- The fixed axle of a massage chair's face rest, on top of the head post.
- Datum: its middle, where the post, 20 mm square, meets it from below at a right angle.
- A moulded cap goes over each end. The caps' inner floors are 56 mm to each side of the datum. Each covers the last 13 mm and may be 31 mm across; its socket will be made to suit.
- A 6 mm rod runs through the middle from end to end and pulls the caps together with about 2 kN.
- A push on the client's forehead twists the part by up to 35 N m, half at each end. The caps must not turn on it.
- 2,000 a year.

The caps must not turn, so the section should not be round: a round tube would need a pin or key at each end. Square tube holds them by its flats.

I choose 20 x 1.5 mm in S235, as wide as the post, so the sides line up for the weld. Across its rounded corners it measures 26 mm, which fits inside a 31 mm cap.

Each half carries 17.5 N m. The shear stress is 17,500 / (2 × 18.5² × 1.5) = 17 MPa. The rod's 2 kN on about 105 mm² of wall adds 19 MPa of compression. Both are low.

The bore is 17 mm, so the rod has 5.5 mm of room all round. Sawn square at 112 mm, the tube's ends meet both floors and take the squeeze directly. It has no holes.

CAD program (CadQuery, mm):

```python
"""Cross tube."""

import cadquery as cq

SIZE, WALL, RADIUS = 20, 1.5, 3
HUB_END = 60
HUB_WALL = 4


def tube(size, wall, radius, length):
    """Square tube up from z = 0."""
    bore = size - 2 * wall
    outer = cq.Workplane("XY").rect(size, size).extrude(length).edges("|Z").fillet(radius)
    inner = cq.Workplane("XY").rect(bore, bore).extrude(length).edges("|Z").fillet(radius - wall)
    return outer.cut(inner)


result = tube(SIZE, WALL, RADIUS, 2 * (HUB_END - HUB_WALL))
```
